- Joins a fly reel's foot to its shaft, pawls and drag knob, and keeps line from slipping behind the spool. Salt water; 400 a year.
- Datum: reel axis; z runs backward from the spool rim's front face. Foot at 12 o'clock.
- Spool: rim radius 67.5 mm, open to the palm. Groove behind it: radii 62.3 to 66.3, z 2.4 to 5.8. Rear flange: radius 61.3, z 42 to 43.
- Shaft: 8 mm spigot, flange seat at z 59, three M2.5 screws on radius 7.
- Detent plate: 32 mm across, seat at z 62.
- Name plate: on the back at z 54.8, two M2.5 screws on radius 56, 17° above and below 3 o'clock as seen from behind.
- Ratchet disc: radius 32.5 to z 48.5, hub radius 14.5 to z 55.3.
- Pawl pivots: 3 and 9 o'clock, radius 39.5, seat at z 48. Spring blocks reach 22 mm to either side.
- Foot: underside radius 65.2, two M3 screws 15 mm apart at z 29.5.
- Loads: line 150 N, handle 60 N, drag thrust 465 N between shaft flange and plate.

The rim must stay open, so the frame is a dish behind the spool with two arms: 34 mm wide for the foot and 26 mm opposite as a line guard. It is turned from 6061-T6 bar, milled, tumbled and anodised; 400 a year don't pay for casting tools.

The 61.9 mm bore radius leaves 0.6 mm round the rear flange. The arms are 3.3 mm thick and thin to 1.9 mm at the tips, which enter the rim's groove by 1.9 mm. They keep 1.0 mm of room inside, 1.1 mm outside and 1.5 mm ahead, which gives them room to flex.

The floor is only 1.6 mm thick to save mass. Two pads rise to z 48, where 6.8 mm of metal takes M2.5 threads 4.8 mm deep, and a 12 mm rib runs out to the foot arm. Seats 0.8 mm deep take the pawls' side thrust. The middle is domed backward round the disc's hub, and ends in a 3 mm wall between shaft flange and detent plate, where the drag thrust closes.

The part in CadQuery (millimetres):

```python
"""Frame."""

import cadquery as cq
from math import asin, cos, degrees, hypot, radians, sin

REAR_FLANGE, FRAME_EDGE = 42, 54.8
PAD_TOP, FRAME_FLOOR, WELL_FLOOR, PLATE_SEAT, BOSS_FACE = 48, 53.2, 59, 62, 63.5
BEARING_BORE = 8
FRAME_R, FRAME_BORE_R, FRAME_CORNER = 65.2, 61.9, 4.8
FOOT_ARM_W, GUARD_ARM_W, ARM_ROUND = 34, 26, 1.7
ARM_TIP, ARM_TIP_R, ARM_TAPER = 3.9, 63.3, (7.3, 11)
RIM_ROUND, RIM_ROUND_ARC = 1, (-73, 69)  # the rounding ends at the arms' fillets
GUARD_HOLE_D, GUARD_HOLES = 6, (19, 31)
FLOOR_R, FRAME_FILLET, FLOOR_CORNER, BOSS_D = 61.7, 3, 6.5, 35
DOME_R, DOME_TOP, WELL_R, WELL_FLOOR_R = 37, 61.5, 34, 16  # the back is dished round the disc's bearing
PAD_X, PAD_W, PAD_NOSE, RIB_W = 45, 44, 34.8, 12
TAP_DEPTH, TAP_DRILL_DEPTH = 4.8, 5.5
FOOT_AT = 29.5
FOOT_SCREW_X = 7.5
LOBE_R = 7
LOBE_ANGLE = 15
PAWL_R = 39.5
PAWL_BORE = 5.5
BUSH_SEAT = 0.8
BLOCK_X = 9
BLOCK_Y = 4.5
BLOCK_HOLES = (7.7, 14)
PLATE_D = 32
NAME_R = 56
NAME_HOLES = (-17, 17)
CLEAR = {2.5: 2.9, 3: 3.4}
WALL_R = (FRAME_R + FRAME_BORE_R) / 2
FRAME_CUP = [(ARM_TIP_R, ARM_TIP), (ARM_TIP_R, ARM_TAPER[0]), (FRAME_BORE_R, ARM_TAPER[1]), (FRAME_BORE_R, PAD_TOP),
             (WELL_R, PAD_TOP), (WELL_R, FRAME_FLOOR), (WELL_FLOOR_R, WELL_FLOOR)]
FRAME_BACK = [(PLATE_D / 2 + 0.1, PLATE_SEAT), (PLATE_D / 2 + 0.1, BOSS_FACE), (BOSS_D / 2, BOSS_FACE, 0.6),
              (BOSS_D / 2, DOME_TOP, 1.5), (DOME_R, FRAME_EDGE, 30), (FRAME_R, FRAME_EDGE, FRAME_CORNER)]


def polar(radius, angle):
    return radius * cos(radians(angle)), radius * sin(radians(angle))


def rounded(outline):
    """A polygon whose corners are rounded where a point has a third number."""
    points = [point[:2] for point in outline]
    sketch = cq.Sketch().polygon(points + points[:1])
    for x, y, *radius in outline:
        if radius:
            sketch.reset().vertices(cq.selectors.NearestToPointSelector((x, y, 0))).fillet(radius[0])
    return sketch.reset()


def mirrored(side):
    return [(-x, *rest) for x, *rest in reversed(side)]


def turned(outline, angle=360):
    """A half section, revolved about the Z axis from the XZ plane."""
    return cq.Workplane("XZ").placeSketch(rounded(outline)).revolve(angle, (0, 0, 0), (0, 1, 0))


def arm_angle(width):
    """From the middle of an arm to the centre of its round edge."""
    return degrees(asin((width / 2 - ARM_ROUND) / WALL_R))


def arm(middle, half):
    """A curved slot round the wall, up to the rear flange."""
    inner, outer = WALL_R - ARM_ROUND, WALL_R + ARM_ROUND
    x, y = polar(WALL_R, half)
    dx, dy = polar(ARM_ROUND, half + 90)
    return (
        cq.Workplane("XY")
        .moveTo(*polar(inner, -half))
        .threePointArc((inner, 0), polar(inner, half))
        .threePointArc((x + dx, y + dy), polar(outer, half))
        .threePointArc((outer, 0), polar(outer, -half))
        .threePointArc((x + dx, -y - dy), polar(inner, -half))
        .close()
        .extrude(REAR_FLANGE)
        .rotate((0, 0, 0), (0, 0, 1), middle)
    )


def floor_block():
    """The hollow cut away in front of the frame's floor, between the two pads for the pawls and the rib under the foot arm."""
    pad = [(PAD_W / 2, 2 * FLOOR_R), (PAD_W / 2, PAD_X, 1), (8, PAD_X, FLOOR_CORNER), (4, PAD_NOSE, 4)]
    rib = [(RIB_W / 2, 2 * FLOOR_R), (RIB_W / 2, PAD_NOSE, 4)]
    base = cq.Workplane("XY", origin=(0, 0, PAD_TOP))
    height = FRAME_FLOOR - PAD_TOP
    pad_block = base.placeSketch(rounded(pad + mirrored(pad))).extrude(height)
    rib_block = base.placeSketch(rounded(rib + mirrored(rib))).extrude(height)
    block = base.circle(FLOOR_R).extrude(height)
    for angle in (90, 270):
        block = block.cut(pad_block.rotate((0, 0, 0), (0, 0, 1), angle))
    return (
        block.cut(rib_block)
        .edges("|Z")
        .filter(lambda e: hypot(e.Center().x, e.Center().y) > FLOOR_R - 0.1)
        .fillet(FLOOR_CORNER)
        .faces(">Z")
        .edges()
        .fillet(FRAME_FILLET)
    )


def drill(points, diameter, depth, z=0):
    """Round cutters from z toward the back."""
    return cq.Workplane("XY", origin=(0, 0, z)).pushPoints(points).circle(diameter / 2).extrude(depth)


ARMS = ((90, arm_angle(FOOT_ARM_W)), (270, arm_angle(GUARD_ARM_W)))
PAWL_PLACES = [(PAWL_R, 0), (-PAWL_R, 0)]
BLOCK_SCREW_PLACES = [(side * (PAWL_R + BLOCK_X), end * (BLOCK_Y + y))
                      for side in (1, -1) for end in (1, -1) for y in BLOCK_HOLES]
LOBES = [polar(LOBE_R, LOBE_ANGLE + k * 120) for k in range(3)]
NAME_SCREWS = [polar(NAME_R, angle) for angle in NAME_HOLES]

floor = floor_block()

keep = cq.Workplane("XY", origin=(0, 0, REAR_FLANGE)).circle(FRAME_R + 2 * FRAME_FILLET).extrude(FRAME_R)
for middle, half in ARMS:
    keep = keep.union(arm(middle, half))
keep = (
    keep.edges("%CIRCLE")
    .filter(lambda e: abs(e.Center().z - REAR_FLANGE) < 0.1 and e.radius() < FRAME_R + 1)
    .fillet(FRAME_FILLET)
)

cup = [(FRAME_R, ARM_TIP), *FRAME_CUP, (0, WELL_FLOOR), (0, PLATE_SEAT)]
corner = [(FRAME_R - 2, REAR_FLANGE), (FRAME_R, REAR_FLANGE, RIM_ROUND), (FRAME_R, REAR_FLANGE + 2),
          (FRAME_R + 2, REAR_FLANGE - 2)]

frame = turned(cup + FRAME_BACK).intersect(keep).cut(floor)
for start in (RIM_ROUND_ARC[0], 180 - RIM_ROUND_ARC[1]):
    rim = turned(corner, RIM_ROUND_ARC[1] - RIM_ROUND_ARC[0])
    frame = frame.cut(rim.rotate((0, 0, 0), (0, 0, 1), start))

frame = (
    frame.cut(drill([(0, 0)], BEARING_BORE, FRAME_R))
    .cut(drill(LOBES, CLEAR[2.5], FRAME_R))
    .cut(drill(NAME_SCREWS, 2.5, FRAME_R))
    .cut(drill(PAWL_PLACES, PAWL_BORE, BUSH_SEAT, PAD_TOP))
    .cut(drill(PAWL_PLACES + BLOCK_SCREW_PLACES, 2.5, TAP_DEPTH, PAD_TOP))
    .cut(drill(PAWL_PLACES + BLOCK_SCREW_PLACES, 2.05, TAP_DRILL_DEPTH, PAD_TOP))
)

foot_holes = (
    cq.Workplane("XZ", origin=(0, FRAME_BORE_R, 0))
    .pushPoints([(x, FOOT_AT) for x in (-FOOT_SCREW_X, FOOT_SCREW_X)])
    .circle(1.5)
    .extrude(5, both=True)
)
guard_holes = (
    cq.Workplane("XZ", origin=(0, -FRAME_BORE_R, 0))
    .pushPoints([(0, z) for z in GUARD_HOLES])
    .circle(GUARD_HOLE_D / 2)
    .extrude(5, both=True)
)

result = frame.cut(foot_holes).cut(guard_holes)
```
